Each of a dinosaur figure's six toes ends in a flat face about 75 mm high and 78 mm wide, square to the toe, and needs a claw there. Visitors stand right beside the feet, children will step on the claws and pull at them, and nothing may be sharp or hard enough to hurt. The figure stands outdoors all season. With 60 figures a year that comes to 360 claws.

A cast resin claw would look right, but its point would be hard at a child's shin. I mould the claw in solid foam, in its own dark grey, so it bends underfoot and scuffs do not show another colour.

One shape serves all six toes, since their end faces are nearly alike, and so one mould makes all 360. The root is an oval of 70 x 59.5 mm, upright on the toe. It stays inside the face all round, which leaves a small step like the edge of a nail bed. The whole root takes the glue.

The two outer toes set the claw's length. Their end faces look 46° down, and the base frame that the feet stand on is only 90 mm high. A claw 118 mm long with a hook of 42 mm would reach 131 mm below the top of that frame, and its tip would be pushed 41 mm into level ground. I make it 70 mm long with a hook of 20 mm. The middle of the end face lies 16 mm below the top of the frame, the length adds 50 mm, and the hook with half the tip adds 15 mm. That is 81 mm, so the tip hangs 9 mm above level ground. The other four end faces lie higher and look down less steeply, so their claws hang clear too. The claw is stubbier for it, but it needs no raised footing and no second mould.

The claw hooks down more steeply toward the tip. The tip is about 2.4 mm across instead of running out to nothing, which would tear in the mould. The claw is even on both sides of the plane of its hook, so a two-part mould can open there.

The part in CadQuery (millimetres):

```python
"""Toe claw."""

import cadquery as cq

POINT = 1.2
TOE_CLAW = (35, 70, 20)  # root radius, length, hook: on the outer toes the tip stays 9 above level ground


def talon(radius, length, hook, slim):
    """A pointed horn that stands on z = 0 and hooks toward +x."""
    sections = []
    for f in (0, 0.2, 0.4, 0.6, 0.8, 0.92, 1):
        r = radius - (radius - POINT) * f ** 1.6
        sections.append(
            cq.Wire.makeEllipse(
                r,
                r * slim,
                cq.Vector(hook * f * f, 0, length * f),
                cq.Vector(0, 0, 1),
                cq.Vector(1, 0, 0),
            )
        )
    return cq.Workplane(obj=cq.Solid.makeLoft(sections, True))


def make_toe_claw():
    return talon(*TOE_CLAW, 0.85)


result = make_toe_claw()
```
